When a camera drone lands nose-first, this piece meets the ground under the nose with up to 125 N, backward and 30 degrees up. It mounts on the tip of a 2.5 mm deck, 26 mm wide at its front edge and 34 mm wide 5 mm further back, with M3 nuts 5.5 mm behind the edge and 4.6 mm either side of the centre. From that edge and the deck's underside, a 6 mm cross standoff lies 21 mm ahead and 10.5 mm up, between plates 20 mm apart. It belongs to a floating camera cage: it may back the piece in a knock but mustn't touch it in flight. Nor may the cage's nose bumper, which hangs ahead: its rear face slopes from 23.8 mm ahead and 8.5 mm up to 26.5 mm ahead and 2.7 mm up. The plates come down to 3.7 mm up, and their feet go through slots in the deck, which begin 7.2 mm behind the edge and 9.2 mm either side of the centre. The camera swings down to 9.7 mm up, 6 mm ahead. A receiver aerial up to 3 mm thick must cross under the nose. 200 a year are needed.

A bumper held only at the deck would be a 26 mm cantilever, so I let the standoff help. A keel 10.4 mm wide runs forward between the plates, with a ledge 0.8 mm under the standoff. In flight they don't touch; in a knock the keel bends up and is backed there.

The rear cups the deck's tip, with a 1.8 mm sole underneath and a 3.9 mm lip ahead. Two M3 screws go up through the sole. The cup is cut 0.1 mm wider than the deck's outline all round. With no play, a print that comes out slightly tight won't seat, and its screw holes, with only 0.1 mm to spare all round, won't line up with the nuts.

The aerial sits in a 3.4 mm seat, open below through a 2.7 mm mouth, so that a 3 mm one snaps in; one thinner than the mouth needs a heat-shrink sleeve to stay in. That notch weakens the keel, so 5.6 mm of material stays above it, the most that still clears the camera, by 1.2 mm.

It is printed in PETG on its sole, so that the layers run along the keel and bending doesn't peel them. The keel's underside rises only 3 mm from the sole to the toe, under 8 degrees, so it needs support.

The part in CadQuery (millimetres):

```python
"""Lower bumper. Screwed under the bottom plate's tip; its keel stands clear of the camera cage, which backs it in a knock.
The nose points toward -y. The bottom plate is the deck: its front edge lies at y = -85, and its underside at z = 6."""

import cadquery as cq

DECK_T = 2.5
BOTTOM_Z = 6  # over the floor
ARM_Z = BOTTOM_Z + DECK_T
M3_CLEAR = 3.2
FLOAT = 0.8  # room all round the soft-mounted camera cage
CHIN_Y, CHIN_HALF, FORE_HALF, FORE_TAPER = -85, 13, 17, 5  # tip of the bottom plate
GUARD_NUT = (4.6, -79.5)  # holds the lower bumper
POST_D = 6
NOSE_LOW = (-106, 16.5)
KEEL_HALF, KEEL_SOLE_HALF = 5.2, 3.4
KEEL_TOE, KEEL_BILGE, KEEL_TOP = (-111.3, 7.2), 10.4, 18.8
KEEL_FRONT, KEEL_LIP = -108.8, NOSE_LOW[1] - POST_D / 2 - FLOAT  # a knock from below brings this ledge up against the lower nose standoff
KEEL_SPINE = 14.5  # bridges the aerial's seat, and stays under the camera's swing
KEEL_BACK = [(-88, KEEL_SPINE, 0.6), (-98, KEEL_SPINE, 1), (-100.5, KEEL_TOP, 0.6)]
GUARD_HALF, GUARD_WALL, GUARD_LAP, GUARD_LAND = 15, 1.8, 4, 4  # cups the bottom plate's tip, and is screwed under it
GUARD_PLAY = 0.1  # all round the plate's tip, so that a slightly tight print still seats
AERIAL_AT, AERIAL_D = (-95, 7.2), 3.4  # seat of the receiver's aerial, open below; the aerial passes under the camera plates


def both_sides(half):
    """A right half, and its mirror image across the y axis."""
    return half + [(-x, *rest) for x, *rest in reversed(half) if x]


def outline(corners, plane="XY", offset=0):
    """A closed wire through corners (x, y, radius), ready to extrude."""
    work = cq.Workplane(plane).workplane(offset=offset)
    points = [work.plane.toWorldCoords((x, y)) for x, y, _ in corners]
    wire = cq.Wire.makePolygon(points, close=True)
    for point, (_, _, radius) in zip(points, corners):
        if radius:
            corner = min(wire.Vertices(), key=lambda v: (v.Center() - point).Length)
            wire = wire.fillet2D(radius, [corner])
    return work.newObject([wire]).toPending()


GUARD_NUTS = both_sides([GUARD_NUT])
CHIN = [(CHIN_HALF, CHIN_Y, 1.5), (FORE_HALF, CHIN_Y + FORE_TAPER, 3)]

under, front, back, behind_post = BOTTOM_Z - GUARD_WALL, CHIN_Y - GUARD_LAP, CHIN_Y + GUARD_LAP, NOSE_LOW[0] + POST_D / 2 + FLOAT
keel = [(KEEL_FRONT, KEEL_LIP, 0.4), (*KEEL_TOE, 0.6), (front, under, 0), (CHIN_Y, under, 0), (CHIN_Y, ARM_Z, 0), *KEEL_BACK,
        (behind_post, KEEL_TOP, 0.4), (behind_post, KEEL_LIP, 1)]
section = [(KEEL_SOLE_HALF, under, 0), (KEEL_SOLE_HALF, KEEL_TOE[1], 0), (KEEL_HALF, KEEL_BILGE, 0), (KEEL_HALF, KEEL_TOP + 1, 0)]
bar = [(GUARD_HALF, front, 2), (FORE_HALF + 1, back, 0), (GUARD_NUT[0] + GUARD_LAND, back, 1), (GUARD_NUT[0] + GUARD_LAND, GUARD_NUT[1] + GUARD_LAND, 3)]

deck_tip = (
    outline(both_sides(CHIN + [(FORE_HALF, 0, 0)]), offset=BOTTOM_Z)
    .offset2D(GUARD_PLAY)
    .extrude(2 * DECK_T)  # on past the deck's top, so that the keel's sloping back doesn't overhang the play
)
aerial = (
    cq.Workplane("YZ")
    .center(*AERIAL_AT)
    .circle(AERIAL_D / 2)
    .extrude(KEEL_HALF, both=True)
)
aerial_slit = (
    cq.Workplane("YZ")
    .center(AERIAL_AT[0], AERIAL_AT[1] - AERIAL_D / 2)
    .rect(0.8 * AERIAL_D, AERIAL_D)
    .extrude(KEEL_HALF, both=True)
)
screws = cq.Workplane("XY").pushPoints(GUARD_NUTS).circle(M3_CLEAR / 2).extrude(2 * ARM_Z)

guard = (
    outline(keel, "YZ")
    .extrude(KEEL_HALF, both=True)
    .intersect(outline(both_sides(section), "XZ").extrude(-KEEL_TOE[0]))
    .union(outline(both_sides(bar), offset=under).extrude(ARM_Z - under))
    .cut(deck_tip)
    .cut(aerial)
    .cut(aerial_slit)
    .cut(screws)
)

result = guard
```
